- Leads a drone's liquid tank into place as it is lowered between two beams, and catches it in a skewed landing. The tank stands on load cells, so this part mustn't touch it in normal use.
- Mounted on a beam's upright inner face, 60 mm high. Two M3 threads lie 20 mm above and below mid-height.
- Datum: the upright line where the plane of the tank's corner facet, prolonged, meets that face. The facet leaves the beam at 40° and is flat from 12 mm off it; the threads lie 18.1 mm along the beam from the datum, on the facet's side.
- The tank may shift by 1 mm on its supports.
- Load: 210 N square to the facet, if one guide takes the full tank's 0.5 g sideways.
- Need: 8,000 a year, for outdoor use with crop chemicals.

It needs a sloping face parallel to the tank's corner, a flat back and little else: a small injection moulding. PA6 is tough and slides on the tank without scoring it.

The wedge's toe lies 15 mm from the screws, so 3.1 mm from the datum. Square to the 40° facet that leaves 2 mm, twice the tank's shift, so the load cells read true. The wedge rises 19 mm from the beam, so it meets about 11 mm of the flat facet, over a height of 26 mm. At 210 N that is under 0.8 MPa.

It is hollow from the back with walls of about 2.6 mm, as a solid wedge would sink and warp. The 3 mm base is 50 mm high, with its two screw holes above and below the wedge, where a driver reaches them straight on.

The model, in CadQuery:

```python
"""Tank guide. A hollow wedge 2 mm off a corner of the tank, which leads it onto its load cells, backs it in a hard landing and takes none of its weight.
The origin is the wedge's toe, on the beam's face at mid-height, 3.1 mm from the datum toward the screws; x runs on along the beam, y is upright and z points out from the beam."""

from math import hypot
import cadquery as cq

CLEAR = {3: 3.4, 4: 4.5, 5: 5.5, 6: 6.4}  # clearance holes, ISO 273
TANK_CORNER = 1.19  # slope of the corner facets
GUIDE_H = 19
GUIDE_SCREWS = ((15, -20), (15, 20))
RAIL_T = 3


def pad(x0, x1, y0, y1, radius, height, draft):
    """A drafted prism with round corners."""
    return (
        cq.Workplane("XY", origin=((x0 + x1) / 2, (y0 + y1) / 2, 0))
        .rect(x1 - x0, y1 - y0)
        .extrude(height, taper=draft)
        .edges("not (|X or |Y)")
        .fillet(radius)
    )


def guide_wedge(wall):
    run, slant = GUIDE_H * TANK_CORNER, hypot(1, TANK_CORNER) * wall
    top = GUIDE_H - wall
    side = (
        cq.Workplane("XZ")
        .polyline([(slant, 0), (run + 7 - wall, 0), (run + 6 - wall, top), (run + slant - TANK_CORNER * wall, top)])
        .close()
        .extrude(20, both=True)
    )
    front = (
        cq.Workplane("YZ")
        .polyline([(wall - 14, 0), (14 - wall, 0), (13 - wall, top), (wall - 13, top)])
        .close()
        .extrude(40, both=True)
    )
    return side.intersect(front)


screws = cq.Workplane("XY").pushPoints(GUIDE_SCREWS).circle(CLEAR[3] / 2).extrude(RAIL_T)

result = (
    pad(-1, GUIDE_H * TANK_CORNER + 9, -25, 25, 4, RAIL_T, 1)
    .union(guide_wedge(0))
    .cut(guide_wedge(2.6))
    .cut(screws)
)
```
